One servo opens the robot's jaw, but two rods, one in each cheek, must move together. Your part joins them to the servo. Quantity: 20 a year.

Datum is the servo's axis at the head's middle plane: x left, y back, z up. The servo's 20 mm horn faces left at x 34.5 and has M3 threads at z ±7. With the mouth shut, the rods' upper ends lie at y −28, z −2. They are 4 mm thick, centred at x ±42, and turn on 3 mm round head grooved pins (ISO 8746), 12 mm long, which must be fixed in your part.

The crank turns about 67° to open the mouth, which brings the rods within 13° of the line of its arm. The servo gives 1 N·m at most. The part is out of sight inside the head.

The servo sits on one side only, so half the force has to cross the head. I use a bail: a disc and arm on the horn, and an 8 mm bar from cheek to cheek.

The rods set the arm's length at 28 mm, so with the mouth shut the servo gives 1/0.028 = 36 N, or 18 N a rod. The far rod bends the bar with 18 × 78 mm, which is 28 MPa over a section modulus of 50 mm³. Near full opening the lever falls to 28×sin 13° = 6 mm, so I ask the designer of the servo's control to limit its torque in step with the lever, from 1 N·m with the mouth shut to 0.2 N·m at full opening, which keeps each rod to 18 N.

The arm would be too weak in PA12, the usual sintered nylon. The rods twist its 7 × 4 mm section with 18 × 73 mm, which is 49 MPa over 27 mm³, and PA12 shears at about 28 MPa. The far rod would also lag by 8 mm as the bar bends and by over 20 mm more as the arm twists, so the rods wouldn't move together. So I have the part laser-sintered in aluminium AlSi10Mg: that yields at about 100 MPa in shear, and the far rod lags by only 0.7 mm, 0.2 mm from the bar and 0.5 mm from the twist of the arm's free 13 mm.

The bar ends at x ±39.8, just inside the rods, with a hole in each end for the pins. A press fit would need holes 0.02 mm under size, which sintering can't hold, so they are printed at 2.7 mm and drilled out to 3 mm, 8 mm deep; the pins' grooves then grip. A 22 mm disc, 4 mm thick, covers the horn and takes two M3 screws. Disc and arm lie in one plane and the bar stands square to it, so laser sintering makes them as one piece with no joint to work loose.

The model, in CadQuery:

```python
"""Jaw crank. A bail on the jaw servo's horn that works both cheek rods, laser-sintered in aluminium AlSi10Mg.
The origin lies 28 behind and 12 above the brief's datum: the servo's axis is at y -28, z -12."""

import math
import cadquery as cq

M3_CLEARANCE = 3.4
DRILLING = 0.3  # left in a printed pin hole
SERVO_EAR, SERVO_TOP = 2.5, 17
HORN_PITCH = 14
HEAD_PLATE = (20, 23)  # x of the two faces of the plate that carries the servo
JAW_SERVO, JAW_CRANK_PIN = (-28, -12), (-56, -14)
JAW_ROD_X = 42

face, tip = HEAD_PLATE[0] - SERVO_EAR + SERVO_TOP, JAW_CRANK_PIN

# half the arm's width of 7, square to its line
dy, dz = tip[0] - JAW_SERVO[0], tip[1] - JAW_SERVO[1]
length = math.hypot(dy, dz)
v, w = -dz / length * 7 / 2, dy / length * 7 / 2

horn_plane = cq.Workplane("YZ", origin=(face, 0, 0))
disc = horn_plane.center(*JAW_SERVO).circle(22 / 2).extrude(4)
arm = (
    horn_plane.polyline([
        (JAW_SERVO[0] + v, JAW_SERVO[1] + w),
        (tip[0] + v, tip[1] + w),
        (tip[0] - v, tip[1] - w),
        (JAW_SERVO[0] - v, JAW_SERVO[1] - w),
    ])
    .close()
    .extrude(4)
)
rod = cq.Workplane("YZ").center(*tip).circle(8 / 2).extrude(JAW_ROD_X - 2.2, both=True)

horn_holes = (
    horn_plane.center(*JAW_SERVO)
    .pushPoints([(0, -HORN_PITCH / 2), (0, HORN_PITCH / 2)])
    .circle(M3_CLEARANCE / 2)
    .extrude(4)
)
# drilled out to 3 for the grooved pins
pin_hole = (
    cq.Workplane("YZ", origin=(JAW_ROD_X - 10.2, 0, 0))
    .center(*tip)
    .circle((3 - DRILLING) / 2)
    .extrude(10.2)
)

crank = disc.union(arm).union(rod).cut(horn_holes).cut(pin_hole).cut(pin_hole.mirror("YZ"))

result = crank
```
